A rolling storage cabinet of up to 90 kg needs a base between its sheet-steel floor and its four casters. Datum: x from the middle, y back from the cabinet's front, z from the ground.

- The steel floor lies on top, at z = 128.
- Caster plates bear from below at z = 85. Stems are at x = ±192, y = 110 and 722; each caster sweeps a 60 mm radius.
- Eight M6 bolts, in 10 mm steel sleeves, pass at x = ±170 and ±192, y = 142 and 690.
- Two fans blow down through 110 mm holes at x = ±66, y = 515.
- A perforated guard, x = ±205, y = 190 to 650, hangs below at z = 41 on M4 screws at x = ±150, y = 240 and 625.
- Two casters on a diagonal may carry all: 440 N each.
- Room: x = ±220, y = 60 to 750. Above z = 127 the side panels' flanges leave only x = ±216, and M4 screws with nuts hang under the floor, down to z = 123: one at x = -25, y = 66, and eight round the fan holes, at x = ±13.5 and ±118.5, y = 462.5 and 567.5.
- Indoor use; 5,000 a year.

The sleeves take the bolt clamp, so the base can be plastic: glass-filled polypropylene, injection moulded in one piece. It is an open-bottomed box with 3.5 mm walls and deck.

Ribs replace thick sections. Webs 3.8 mm thick at the deck border the caster corners, and two 25 mm deep ribs stiffen the deck. The corners are cut up to z = 85, which leaves the swivelling wheels free and gives the caster plates edges to bear on. Bosses at the bolts have tapered bores, 11.3 mm at the top, for the 10 mm sleeves.

A 260 x 128 mm opening clears both fan holes and the eight screws round them. The guard's screws go down inside four hollow posts and bear on 3.5 mm floors at their feet, so a driver reaches them from above until the steel floor covers the posts; to take the guard off later, the base must first come off the floor, and for that the cabinet's lowest tray shelf must be drilled out, as it is riveted in over the bolts at x = -170 and -192, y = 142. Upright ribs and a 12 mm ledge stiffen the outside. Walls have 1° of draft and ribs 0.6°.

The model, in CadQuery:

```python
"""Plinth."""

import cadquery as cq

BOTH = (-1, 1)
CLEAR = 4.5
FLOOR_Z = 128
DRAFT = 1
RIB_DRAFT = 0.6
PLINTH_X, PLINTH_Y, PLINTH_Z, PLINTH_WALL = 215, (68, 743), 41, 3.5
FLUTE, LEDGE, FRONT_PITCH, SIDE_PITCH, RIB = 6, 12, 25, 26.6, 3.8
ARCH_X, ARCH_Y, ARCH_Z, ARCH_R = 112.5, (203, 203 + 17 * SIDE_PITCH), 85, 15
CASTER_X, CASTER_Y = 192, (110, 722)
PLATE_BOLTS = [(-22, 32), (0, 32)]              # from the stem, outward and toward the middle
SLEEVE_D = 10
GUARD_POSTS = [(s * 150, y) for s in BOTH for y in (240, 625)]
FAN = 120
FAN_Y = 515
CORNERS = [(s, y, toward) for y, toward in zip(CASTER_Y, (1, -1)) for s in BOTH]
BOLTS = [(s * (CASTER_X + dx), y + toward * dy) for s, y, toward in CORNERS for dx, dy in PLATE_BOLTS]


def level(z):
    return cq.Workplane("XY", origin=(0, 0, z))


def plinth_block(inset, height):
    y0, y1 = PLINTH_Y
    return (
        level(PLINTH_Z)
        .center(0, (y0 + y1) / 2)
        .rect(2 * (PLINTH_X - inset), y1 - y0 - 2 * inset)
        .extrude(height, taper=DRAFT)
    )


def plinth_room():
    ledge = plinth_block(1 + PLINTH_WALL, LEDGE - PLINTH_WALL)
    return ledge.union(plinth_block(FLUTE + PLINTH_WALL, FLOOR_Z - PLINTH_Z - PLINTH_WALL))


def plinth_arches():
    ends = (PLINTH_Y[0] - 25, ARCH_Y[0] - 3), (ARCH_Y[1] + 3, PLINTH_Y[1] + 25)
    x0, x1 = ARCH_X + 3, PLINTH_X + 25
    arches = level(PLINTH_Z)
    for a, b in ends:
        arches = arches.pushPoints([(s * (x0 + x1) / 2, (a + b) / 2) for s in BOTH]).rect(x1 - x0, b - a)
    return arches.extrude(ARCH_Z - PLINTH_Z, taper=DRAFT).faces(">Z").edges().fillet(ARCH_R)


high, under, (y0, y1) = FLOOR_Z - PLINTH_Z, FLOOR_Z - PLINTH_WALL, PLINTH_Y
room = plinth_room()

webs = (
    level(under)
    .pushPoints([(0, y) for y in ARCH_Y])
    .rect(2 * PLINTH_X, RIB)
    .extrude(PLINTH_Z - under, taper=RIB_DRAFT)
)
for end, arch in zip(PLINTH_Y, ARCH_Y):
    webs = webs.union(
        level(under)
        .pushPoints([(s * ARCH_X, (end + arch) / 2) for s in BOTH])
        .rect(RIB, abs(arch - end))
        .extrude(PLINTH_Z - under, taper=RIB_DRAFT)
    )
# deck ribs
webs = webs.union(
    level(under).pushPoints([(0, 320), (0, 430)]).rect(2 * PLINTH_X, 2.8).extrude(-25, taper=RIB_DRAFT)
)
webs = webs.intersect(room)

across = [(i - 7.5) * FRONT_PITCH for i in range(16)] + [s * (PLINTH_X - FLUTE - 3.5) for s in BOTH]
along = [ARCH_Y[0] + k * SIDE_PITCH for k in range(-4, 20)] + [y0 + FLUTE + 3.5, y1 - FLUTE - 3.5]
front_ribs = (
    level(PLINTH_Z)
    .pushPoints([(x, y) for x in across for y in (y0 + 4.5, y1 - 4.5)])
    .rect(RIB, 9)
    .extrude(high, taper=RIB_DRAFT)
)
side_ribs = (
    level(PLINTH_Z)
    .pushPoints([(s * (PLINTH_X - 4.5), y) for s in BOTH for y in along])
    .rect(9, RIB)
    .extrude(high, taper=RIB_DRAFT)
)

plinth = (
    plinth_block(FLUTE, high)
    .union(plinth_block(1, LEDGE))
    .union(front_ribs)
    .union(side_ribs)
    .cut(room)
    .union(webs)
    .cut(plinth_arches())
)

plinth = (
    plinth
    .union(level(under).pushPoints(BOLTS).circle(16 / 2).extrude(ARCH_Z - under, taper=RIB_DRAFT))
    .cut(level(FLOOR_Z).pushPoints(BOLTS).circle((SLEEVE_D + 1.3) / 2).extrude(ARCH_Z - FLOOR_Z, taper=RIB_DRAFT))
    .union(level(under).pushPoints(GUARD_POSTS).circle(20 / 2).extrude(PLINTH_Z - under, taper=DRAFT))
    .cut(level(FLOOR_Z).pushPoints(GUARD_POSTS).circle(14 / 2).extrude(PLINTH_WALL - high, taper=DRAFT))
    .cut(level(PLINTH_Z).pushPoints(GUARD_POSTS).circle(CLEAR / 2).extrude(PLINTH_WALL))
)

fan_opening = cq.Sketch().rect(2 * FAN + 20, FAN + 8).vertices().fillet(6)
plinth = plinth.cut(
    level(FLOOR_Z).center(0, FAN_Y).placeSketch(fan_opening).extrude(-PLINTH_WALL, taper=3)
)

result = plinth
```
